When the power fails, a pin drops beside a robot's motor shaft and must catch something that slips on the shaft and so slows it gently. Design that catch piece.

It turns on a 34 mm shaft, between two bronze friction rings of 34.2 to 47 mm diameter, pressed together with up to 900 N. They slip at 5.5 Nm. The 6 mm pin comes down at radius 36.25 and ends 3 mm below the upper ring's contact face. The solenoid's body stands from radius 41.5 outward.

The shaft runs at up to 3,220 rpm when the pin falls. Once the pin is down, the shaft may turn at most 70° before the catch. 4,500 a year.

Only this piece stops dead at the pin, while the rotor slips on. So it should be light, and hard where it is struck. I blank it from C45 and harden it.

Six points give the pin a gap every 60°, inside the 70° allowed. They are narrow at the pin's radius, so the pin mostly falls into a gap. How it drops in at full speed is to be tested. The tips end just under radius 40, past the pin and clear of the solenoid.

At 2.28 mm thick, the star lets the pin pass right through by 0.7 mm. While the rings slip, the pin bears 5.5 / 0.03625 = 152 N in the direction of turning. The points' slanted flanks push it at 44° to that, so it bears 152 / cos 44° = about 210 N in all.

Between the points the edge comes in to about radius 25, just outside the friction rings, and a 4 mm hole lightens each point. That leaves about 37 g, half of a full disc. The 34.2 mm bore runs free on the shaft, and all outer corners are rounded to 1.5 mm.

The model, in CadQuery:

```python
"""Large brake star. Its underside is at z = 0; its top, at 2.28, meets the upper ring's contact face."""

import math
import cadquery as cq

STAR_POINTS = 6


class Rear:
    """Shaft end, brake, encoders and board of a drive. Round sizes are radii; heights count from the carrier's back."""

    def __init__(self, journal, star_tip, star_root, star):
        self.journal = journal
        self.star_tip = star_tip
        self.star_root = star_root
        self.star = star

    stack = property(lambda k: k.journal - 0.5)


LARGE_REAR = Rear(journal=17.5, star_tip=40, star_root=25, star=2.28)


def polar(r, angle):
    return (r * math.cos(math.radians(angle)), r * math.sin(math.radians(angle)))


def circle_of(r, count, start=None):
    """Points evenly round z; unless told otherwise they straddle the x axis."""
    return [polar(r, (180 / count if start is None else start) + k * 360 / count) for k in range(count)]


def star_outline(k):
    return [polar(k.star_root if n % 2 else k.star_tip + 1, n * 180 / STAR_POINTS) for n in range(2 * STAR_POINTS)]


def star_windows(k):
    """Lightening holes in the points: their diameter and centres."""
    return 2 * round(k.star), circle_of(k.star_root + 2.5, STAR_POINTS, 0)


k = LARGE_REAR
d, centres = star_windows(k)

star = (
    cq.Workplane("XY")
    .polyline(star_outline(k))
    .close()
    .extrude(k.star)
    .edges("|Z")
    .fillet(1.5)
    .faces(">Z")
    .workplane(origin=(0, 0, 0))
    .hole(2 * (k.stack + 0.1))
    .pushPoints(centres)
    .hole(d)
)

result = star
```
